A small motor on a 4 mm thick sliding plate drives a toothed belt inside a robot's wrist fork. This part holds an M3 jack screw that pushes the plate's edge to tighten the belt, with up to 100 N, until the plate is clamped. It stands on the same floor as the plate, on two M3 threads 14 mm apart in a line parallel to that edge. The edge lies 12 mm from the line in work and comes 7 mm nearer while the belt is put on. The belt runs 16 mm above the floor. The place is closed and dry, and 400 are needed a year.

The push must land on an edge only 4 mm high, so the jack's axis lies 3.5 mm above the floor. That sets a low block, 7 mm high, with 2 mm of metal above and below the thread.

Its thickness follows from the plate's travel. When the belt is put on, the edge comes to 5 mm from the screws' line. A block 8 mm thick reaches 4 mm and leaves 1 mm. The jack gets the full 8 mm of thread, ample for 100 N.

At 22 mm long, the block has 2.3 mm outside each 3.4 mm fixing hole and 3.8 mm between these and the jack's thread. With cap screws 3 mm high its top is at 10 mm, 6 mm under the belt.

It is milled from S235, since a steel thread stands repeated adjusting. The jack's thread is tapped in a jig, and the block is tumbled and zinc plated.

The part in OpenSCAD (millimetres):

```openscad
// Belt tensioner.

$fn = 96;

SIDES = [-1, 1];
CLEARANCE = 3.4;  // M3

TENSIONER = [8, 22, 7];
TENSIONER_SCREWS = 14;
JACK_HEIGHT = 3.5;
JACK_THREAD = 3;  // M3

eps = 0.01;

module foot_holes() {
    for (side = SIDES)
        translate([0, side * TENSIONER_SCREWS / 2, -eps])
            cylinder(d = CLEARANCE, h = TENSIONER[2] + 2 * eps);
}

module jack_hole() {
    translate([0, 0, JACK_HEIGHT])
        rotate([0, 90, 0])
            cylinder(d = JACK_THREAD, h = TENSIONER[0] + 2 * eps, center = true);
}

difference() {
    translate([-TENSIONER[0] / 2, -TENSIONER[1] / 2, 0])
        cube(TENSIONER);
    foot_holes();
    jack_hole();
}
```
